Hold a track sprocket's shaft on the side of a sealed robot hull. Distances are outward from the hull's outer face.

- Wall and doubler are 7 mm thick with an Ø83.5 hole. Behind them, from −7 inward, a gearbox carrier has an Ø82 bore that must be in line with the shaft.
- Six M8 screws on a 104 mm circle, with bonded seals under their heads, pass through into that carrier. Midway between them, two M5 heads, Ø8.5 × 5, sit on the wall on the same circle, opposite each other.
- The shaft runs in two 6205 bearings, 52 × 15 mm. Its Ø30 collar starts at 66, against the outer bearing. The seal is 30 × 55 × 7.
- Inside the hull, an Ø55 coupling hub turns with the shaft and ends at −13. The sprocket hub starts at 80. From 77 the turning sprocket leaves an Ø104 hollow.
- Belt pull peaks at 1.86 kN, at 104 mm.
- Rain and mud outside, electronics inside; 120 a year.

Everything here is round about one axis, so the housing is turned from a 6061 billet, which keeps spigot and bearing seat true to each other.

The Ø82 spigot is 12 mm long. It passes the 7 mm of sheet without touching and enters the carrier by 5 mm, so the machined parts set the alignment and the welded wall does not.

The bearings stand against a 4 mm lip at the inner end and a circlip at 66 mm, as far apart as the length allows. The seal sits outside them, and the nose stops at 78, 2 mm short of the hub.

The nose is Ø64 round a 52 mm bore. Where it meets the 12 mm flange, 1,860 N × 92 mm gives 171 N m and 12 MPa; a 4 mm fillet eases that corner.

An O-ring groove runs outside the screws, so water can't reach their holes from the wall face. Two pockets, Ø10 × 6, clear the M5 heads.

The part in CadQuery (millimetres):

```python
"""Drive housing. z points outward, and the hull's outer face lies at z = 238 (HULL_X)."""

import math
import cadquery as cq

EDGE = 0.5  # lead-in on bores and ends
SLIP = 0.02  # comes off a shaft that slides into a reamed hole or a bearing
SEAT_PLAY, END_FLOAT = 0.01, 0.15  # H7, round an outer ring that stands still, and its room to float along the seat
SEALED = {8: 8.5, 10: 10.5}  # clearance holes under bonded seals


def polar(centre, radius, angle):
    """The point at that radius and angle from centre."""
    return centre[0] + radius * math.cos(math.radians(angle)), centre[1] + radius * math.sin(math.radians(angle))


BEARINGS = {6001: (12, 28, 8, 17.1), 6202: (15, 35, 11, 21.4), 6004: (20, 42, 12, 27), 6205: (25, 52, 15, 33.6)}  # bore, outside, width, inner ring
BORE_CLIPS = {28: (29.4, 1.2), 35: (37, 1.5), 42: (44.5, 1.75), 52: (55, 2)}  # DIN 472: groove, thickness
CLIP_PLAY = 0.1
HULL_X = 238
COLLAR_FROM = 304
HOUSING_FROM, HOUSING_TO, HOUSING_D, HOUSING_LIP, HOUSING_LIP_D = 226, 316, 64, 4, 45
FLANGE_D, FLANGE_T, FLANGE_PCD, FLANGE_BOLTS, DRIVE_SPIGOT = 128, 12, 104, 6, 82
INNER_BEARING = HOUSING_FROM + HOUSING_LIP
SEAL_D = 55
SEAL_FROM = 309
O_RING, O_GROOVE = (118, 2), (2.8, 1.5)  # outside the ring of screws
BELL_SCREWS = (90, 270)
HEAD_POCKET = (10, 6)


def barrel(d, z0, z1):
    """A cylinder on the z axis."""
    return cq.Workplane("XY", origin=(0, 0, z0)).circle(d / 2).extrude(z1 - z0)


def rims(*places):
    """Picks the round edges about the z axis at these (diameter, z)."""
    return lambda e: e.geomType() == "CIRCLE" and any(
        abs(e.radius() - d / 2) < 1e-3 and (e.Center() - cq.Vector(0, 0, z)).Length < 1e-3 for d, z in places)


def clip_groove(seat, z, way):
    """The groove of a DIN 472 circlip that lies against a bearing's face at z."""
    groove, thickness = BORE_CLIPS[seat]
    return barrel(groove, z, z + way * (thickness + CLIP_PLAY))


seat = BEARINGS[6205][1]
seat_d = seat + SEAT_PLAY
groove = O_RING[0] + O_RING[1]
spigot_d = DRIVE_SPIGOT - 2 * SLIP
hull = cq.Workplane("XY", origin=(0, 0, HULL_X))

housing = (
    barrel(spigot_d, HOUSING_FROM, HULL_X)
    .union(barrel(FLANGE_D, HULL_X, HULL_X + FLANGE_T))
    .union(barrel(HOUSING_D, HULL_X, HOUSING_TO))
    .cut(barrel(HOUSING_LIP_D, HOUSING_FROM, HOUSING_TO))
    .cut(barrel(SEAL_D, SEAL_FROM, HOUSING_TO))
    .cut(barrel(seat_d, INNER_BEARING - END_FLOAT, SEAL_FROM))
)
housing = housing.edges().filter(rims((SEAL_D, HOUSING_TO), (seat_d, SEAL_FROM))).chamfer(EDGE)
housing = housing.cut(clip_groove(seat, COLLAR_FROM, 1))
housing = housing.edges().filter(rims((HOUSING_D, HULL_X + FLANGE_T))).fillet(4)
housing = (
    housing.edges()
    .filter(rims((spigot_d, HOUSING_FROM), (FLANGE_D, HULL_X + FLANGE_T), (HOUSING_D, HOUSING_TO)))
    .chamfer(1)
)
housing = (
    housing
    .cut(hull.circle((groove + O_GROOVE[0]) / 2).circle((groove - O_GROOVE[0]) / 2).extrude(O_GROOVE[1]))
    .cut(hull.polarArray(FLANGE_PCD / 2, 0, 360, FLANGE_BOLTS).circle(SEALED[8] / 2).extrude(FLANGE_T))
    .cut(
        hull.pushPoints([polar((0, 0), FLANGE_PCD / 2, angle) for angle in BELL_SCREWS])
        .circle(HEAD_POCKET[0] / 2)
        .extrude(HEAD_POCKET[1])
    )
)

result = housing
```
